A drone's electronics need a cover against rain, sun and rotor wash, from -10 to 40 °C. It stands on an aluminium deck, a hexagon 444 mm over flats with its corners cropped to 472, and is held by twelve M3 screws at 138 mm from the centre and 40 mm to either side of the six lines square to the flats. Measured from the deck's top, it must clear a round board of 156 mm at 32 mm, lead loops reaching 108 mm from the centre towards each corner, and wiring up to 100 mm high within 60 mm of the centre. It must also clear M4 screw heads on the deck, up to 7.6 mm wide and 4 mm high, which stand 84, 110, 170 and 206 mm out along the line to each corner and 19.5 mm to either side of it; the M3 screws must be reached from above, and 100 covers are needed a year.

At 100 a year a cover this wide can't carry an injection mould, so I vacuum form it from ASA, which stands sunlight, over a single tool. Forming about doubles the sheet's area, from 0.17 to 0.34 m², so it must start 6 mm thick to average the 3 mm drawn.

A dome 130 mm high clears the wiring and sheds water. Its foot has a radius of 231 mm, more than the 222 mm to a flat, so a plain dome would overhang there. Six scoops cut it back at the flats. They also leave level flange round the screws, open to a driver from above. Each scoop's back wall stands 113 mm from the centre, outside the board. Its inner face, at 110 mm, passes the nearest screw heads by just over 1 mm.

The scoop walls have 3° of draft, and the outside edges are rounded to 5 mm, or 9 mm at the eave, so that it releases and doesn't thin at sharp edges. The sheet would thin most at a sharp foot, where the walls meet the flange, so the foot is rounded all round too: to 5 mm on the inside, where the tool shapes it, and so to 2 mm on the outside. That still leaves about 1.6 mm of level flange where the walls come nearest to its edge. In the sun at 40 °C this dark cover can reach 80 °C. If it was fitted at 20 °C, it then moves about 0.75 mm against the deck at the screws. Holes of 4 mm would allow M3 screws only 0.5, so they are 5 mm, which allows 1 mm, with 9 mm washers under the heads. A shallow groove rings the cheeks, and another marks the fore-and-aft line.

The part in FreeCAD (millimetres):

```python
"""Canopy."""

import math
import FreeCAD as App
import Part
from FreeCAD import Vector

ARM_COUNT = 6
ARM_STEP = 360 / ARM_COUNT
HUB_R, HUB_FLAT = 236, 222
CANOPY_T, CANOPY_H, CANOPY_SPHERE = 3, 130, 286
CANOPY_SEAM = (3, 0.9, 180)  # a groove across the cheeks: its own radius, its depth, the radius of its path
CANOPY_EAVE_R, CANOPY_FOOT_R = 229, 231
CANOPY_EDGE, CANOPY_EAVE = 5, 9
CANOPY_FOOT_ROUND = 5  # where the walls meet the flange, on the tool's side
SCOOP_BACK, SCOOP_BACK_W, SCOOP_SPREAD, SCOOP_CORNER, SCOOP_DRAFT = 113, 53, 8, 10, 3
CANOPY_SCREW_AT, CANOPY_HOLE = (138, 40), 5  # for M3 with 9 mm washers: the cover grows in the sun
HEADING_MARK = (8, 2, 600)  # likewise, over the crown
ORIGIN, X, Y, Z = Vector(0, 0, 0), Vector(1, 0, 0), Vector(0, 1, 0), Vector(0, 0, 1)


def both_sides(x, y):
    return [(x, -y), (x, y)]


def round_the_hub(points, start=0):
    """The points of one corner (start 0) or of one scoop (start 30), repeated all round."""
    return [App.Rotation(Z, start + k * ARM_STEP).multVec(Vector(p[0], p[1], 0)) for k in range(ARM_COUNT) for p in points]


CANOPY_HOLES = round_the_hub(both_sides(*CANOPY_SCREW_AT), ARM_STEP / 2)


def hub_outline():
    ends = round_the_hub(both_sides(HUB_FLAT, math.sqrt(HUB_R**2 - HUB_FLAT**2)), ARM_STEP / 2)
    corners = round_the_hub([(HUB_R, 0)], ARM_STEP)
    edges = []
    for k, corner in enumerate(corners):
        a, b, c = ends[2 * k], ends[2 * k + 1], ends[(2 * k + 2) % len(ends)]
        edges += [Part.LineSegment(a, b).toShape(), Part.Arc(b, corner, c).toShape()]
    return Part.Face(Part.Wire(edges))


def scoop_outline(z, inset):
    """One scoop at height z, as the canopy's face sees it (inset 0) or the forming tool does."""
    grow = z * math.tan(math.radians(SCOOP_DRAFT)) + inset
    back, half, mouth = SCOOP_BACK - grow, SCOOP_BACK_W + grow, HUB_R + 20
    spread = math.radians(SCOOP_SPREAD)
    flare = (mouth - back) * math.tan(spread)
    r = SCOOP_CORNER + grow
    cx, cy = back + r, half + r * math.tan(spread) - r / math.cos(spread)
    middle = math.radians(135 + SCOOP_SPREAD / 2)

    # one half, from the back to the mouth
    points = [
        (back, cy),
        (cx + r * math.cos(middle), cy + r * math.sin(middle)),
        (cx - r * math.sin(spread), cy + r * math.cos(spread)),
        (mouth, half + flare),
    ]
    a, b, c, d = [Vector(x, -y, z) for x, y in points]
    e, f, g, h = [Vector(x, y, z) for x, y in points]
    return Part.Wire([
        Part.LineSegment(d, h).toShape(),
        Part.LineSegment(h, g).toShape(),
        Part.Arc(g, f, e).toShape(),
        Part.LineSegment(e, a).toShape(),
        Part.Arc(a, b, c).toShape(),
        Part.LineSegment(c, d).toShape(),
    ])


def canopy_body(inset):
    """The raised part of the canopy, less inset all round: a dome on a short skirt, with six scoops, a seam and a heading mark."""
    centre, sphere = Vector(0, 0, CANOPY_H - CANOPY_SPHERE), CANOPY_SPHERE - inset
    on = lambda ball, r: Vector(r, 0, centre.z + math.sqrt(ball**2 - r**2))
    shoulder = on(sphere, CANOPY_EAVE_R - inset)
    foot = Vector(CANOPY_FOOT_R - inset, 0, 0)

    # the eave's arc touches the skirt at low and the sphere at high
    eave = CANOPY_EAVE - inset
    up = (shoulder - foot).normalize()
    inward = Vector(-up.z, 0, up.x)
    start = foot + inward * eave - centre
    along = start.dot(up)
    run = -along + math.sqrt(along**2 - start.dot(start) + (sphere - eave) ** 2)
    low = foot + up * run
    pivot = low + inward * eave
    outward = (pivot - centre).normalize()
    high = pivot + outward * eave
    middle = pivot + (outward - inward).normalize() * eave
    section = Part.Wire([
        Part.makePolygon([Vector(0, 0, high.z), ORIGIN, foot, low]),
        Part.Arc(low, middle, high).toShape(),
        Part.LineSegment(high, Vector(0, 0, high.z)).toShape(),
    ])
    skirt = Part.Face(section).revolve(ORIGIN, Z, 360)
    # the sphere lies on its side, which keeps its seam and poles out of the crown
    above = Part.makeBox(2 * HUB_R, 2 * HUB_R, CANOPY_H, Vector(-HUB_R, -HUB_R, high.z))
    crown = Part.makeSphere(sphere, centre, Y).common(above)
    body = skirt.fuse(crown)
    body.rotate(ORIGIN, Z, ARM_STEP / 2)

    scoop = Part.makeLoft([scoop_outline(-1, inset), scoop_outline(CANOPY_H, inset)], True)
    body = body.cut([scoop.rotated(ORIGIN, Z, ARM_STEP / 2 + k * ARM_STEP) for k in range(ARM_COUNT)])
    # the rims of the scoops: edges of their walls that no two walls share
    edges = [e for f in body.Faces if isinstance(f.Surface, Part.BSplineSurface) for e in f.Edges]
    rims = [e for e in edges if e.CenterOfMass.z > 1 and sum(e.isSame(other) for other in edges) == 1]
    body = body.makeFillet(CANOPY_EDGE - inset, rims)

    bead, depth, path = CANOPY_SEAM
    seam = Part.makeTorus(path, bead + inset, Vector(0, 0, on(CANOPY_SPHERE + bead - depth, path).z), Z)
    seam.rotate(ORIGIN, Z, ARM_STEP / 2)
    body = body.cut(seam)
    bead, depth, path = HEADING_MARK
    across = Vector(0, 0, CANOPY_H - path)
    mark = Part.Face(Part.Wire(Part.makeCircle(bead + inset, Vector(0, 0, CANOPY_H + bead - depth), Y)))
    mark.rotate(across, X, -10)
    return body.cut(mark.revolve(across, X, 20))


hub = hub_outline().extrude(Vector(0, 0, CANOPY_T))
# only what stands above the flange is added, so the underside stays one face
canopy = hub.fuse(canopy_body(0).cut(hub))
canopy = canopy.cut(canopy_body(CANOPY_T))
for level, radius in ((CANOPY_T, CANOPY_FOOT_ROUND - CANOPY_T), (0, CANOPY_FOOT_ROUND)):  # the foot, on the flange's top and then on its underside
    flange = [f for f in canopy.Faces if isinstance(f.Surface, Part.Plane) and abs(f.CenterOfMass.z - level) < 0.01][0]
    inner = [w for w in flange.Wires if not w.isSame(flange.OuterWire)][0]
    canopy = canopy.makeFillet(radius, inner.Edges)
canopy = canopy.cut([Part.makeCylinder(CANOPY_HOLE / 2, CANOPY_T, p) for p in CANOPY_HOLES])

result = canopy
Part.show(result)
```
